- The part is the fixed half of a flat drone motor whose outside spins. Heights are from its mounting face.
- Mount: four M3 screws on a 25 mm circle enter 4.5 mm from below.
- Shaft: 5 mm, in two 695 bearings (13 mm outside, 4 mm wide). Its end is at 3 mm, where a screw and washer, 2.2 mm high together, hold the lower bearing. Its collar rests on the upper bearing at 20 mm.
- A wave washer, 0.7 mm high when fitted, goes under the upper bearing's outer ring.
- Stator: 17 mm bore, 8 mm high, underside at 9.7 mm; its coils reach down to 7.2 mm.
- The spinning ring, 57 mm across, starts at 7.3 mm.
- A plug's tail, 10 x 4.4 mm, is potted in the floor 21 mm off the axis, long side across that radius, which runs midway between two of the mounting screws.
- Loads: 30 N of lift through the shaft and 0.7 N m of torque. Cooling air must get in.
- 1,800 a year.

Both bearings and the stator must share one axis, or the air gap varies. So the spindle and both seats are turned in one chucking, from 6061-T6.

Lift pulls the lower bearing up against a shoulder at 7 mm. Its seat is 12.985 mm, a press fit. The upper seat is 13.02 mm, so that ring slides and the wave washer under it takes up the play. The lower bearing starts 3 mm up, which hides the shaft's screw inside the foot. The spindle is 16.96 mm outside, with room for adhesive, and the stator rests on a 20 mm shoulder.

The dish is 58 mm across and 7 mm high, 0.3 mm under the spinning ring. Its floor is only 1.6 mm thick, too thin for threads, so four ribs 7 mm wide rise to 5 mm at the screws. Two rows of eight sawn slits let air through the 1.3 mm wall. Two extra cuts join one pair of slits beside the plug's leads.

The model, in CadQuery:

```python
"""Motor base."""

import math
import cadquery as cq

PHASE_X = 21
PHASE_TAIL = (10, 4.4)
MOTOR_D, BASE_H, BASE_FLOOR, BASE_WALL = 58, 7, 1.6, 1.3
BASE_RIB, BASE_PAD_H, MOTOR_BOLT_R = 7, 5, 12.5  # four M3 on a 25 circle
SPINDLE_D, SPINDLE_TOP, SPINDLE_BORE, SHOULDER_D = 17, 20, 11.5, 20
BEARING_W = 4
BEARING_Z = (3, 16)
BEARING_SEATS = (12.985, 13.02)  # N7 below; the upper ring slides
WAVE_H = 0.7
STATOR_Z = 9.7
GLUE_GAP = 0.02
VENTS, VENT_W, VENT_CUTTER = 8, 0.9, 25
BASE_VENTS = ((2.2, 4.3), 4.2)
LEAD_WINDOW = ((2.9, 3.6), 2)  # two more cuts open one pair of slits at the phase leads


def spun(profile):
    """A solid of revolution about z through corners (radius, z)."""
    return cq.Workplane("XZ").polyline(profile).close().revolve(360, (0, 0, 0), (0, 1, 0))


def cut_vents(body, rows, depth, count=VENTS):
    """Rows of sawn cooling slits round the motor."""
    for z in rows:
        body = body.cut(
            cq.Workplane("XY", origin=(0, 0, z))
            .polarArray(MOTOR_D / 2 + VENT_CUTTER / 2 - depth, 0, 360, count)
            .circle(VENT_CUTTER / 2)
            .extrude(VENT_W)
        )
    return body


def base_outside():
    rim, spindle = MOTOR_D / 2, SPINDLE_D / 2 - GLUE_GAP
    return [(rim - 0.3, 0), (rim, 0.3), (rim, BASE_H - 0.3), (rim - 0.3, BASE_H), (SHOULDER_D / 2, BASE_H), (SHOULDER_D / 2, STATOR_Z), (spindle, STATOR_Z), (spindle, SPINDLE_TOP - 0.5), (spindle - 0.5, SPINDLE_TOP)]


def base_bore():
    (tight, free), low, high = (d / 2 for d in BEARING_SEATS), BEARING_Z[0] + BEARING_W, BEARING_Z[1] - WAVE_H
    return [(free + 0.3, SPINDLE_TOP), (free, SPINDLE_TOP - 0.3), (free, high), (SPINDLE_BORE / 2, high), (SPINDLE_BORE / 2, low), (tight, low), (tight, 0.3), (tight + 0.3, 0)]


def phase_tail(wider=0):
    length, width = (size + 2 * wider for size in PHASE_TAIL)
    return cq.Workplane("XY").center(PHASE_X, 0).slot2D(length, width, 90).extrude(BASE_PAD_H)


def base_pad():
    """Four ribs that carry the screws' threads."""
    floor, height = cq.Workplane("XY", origin=(0, 0, BASE_FLOOR)), BASE_PAD_H - BASE_FLOOR
    pad = floor.circle(SHOULDER_D / 2).extrude(height)
    for angle in (45, 135):
        pad = pad.union(floor.slot2D(2 * MOTOR_BOLT_R + BASE_RIB, BASE_RIB, angle).extrude(height))
    return (
        pad.edges("|Z")
        .filter(lambda e: math.hypot(e.Center().x, e.Center().y) < SHOULDER_D / 2 + 0.01 and abs(e.Center().y) > 1)
        .fillet(2.6)
    )


inside = MOTOR_D / 2 - BASE_WALL
base = spun(base_outside() + base_bore())
base = base.cut(spun([(SHOULDER_D / 2, BASE_H), (SHOULDER_D / 2, BASE_PAD_H), (inside, BASE_PAD_H), (inside, BASE_H)]))
base = base.cut(
    cq.Workplane("XY", origin=(0, 0, BASE_FLOOR))
    .circle(inside)
    .extrude(BASE_PAD_H - BASE_FLOOR)
    .cut(base_pad())
)
base = cut_vents(base, *BASE_VENTS)
base = cut_vents(base, *LEAD_WINDOW, 1)
base = base.cut(
    cq.Workplane("XY")
    .polarArray(MOTOR_BOLT_R, 45, 360, 4)
    .circle(3 / 2)  # M3
    .extrude(BASE_PAD_H)
)
base = base.cut(phase_tail(0.05))  # the plug is potted in here, which keeps water from running down through the floor round it

result = base
```
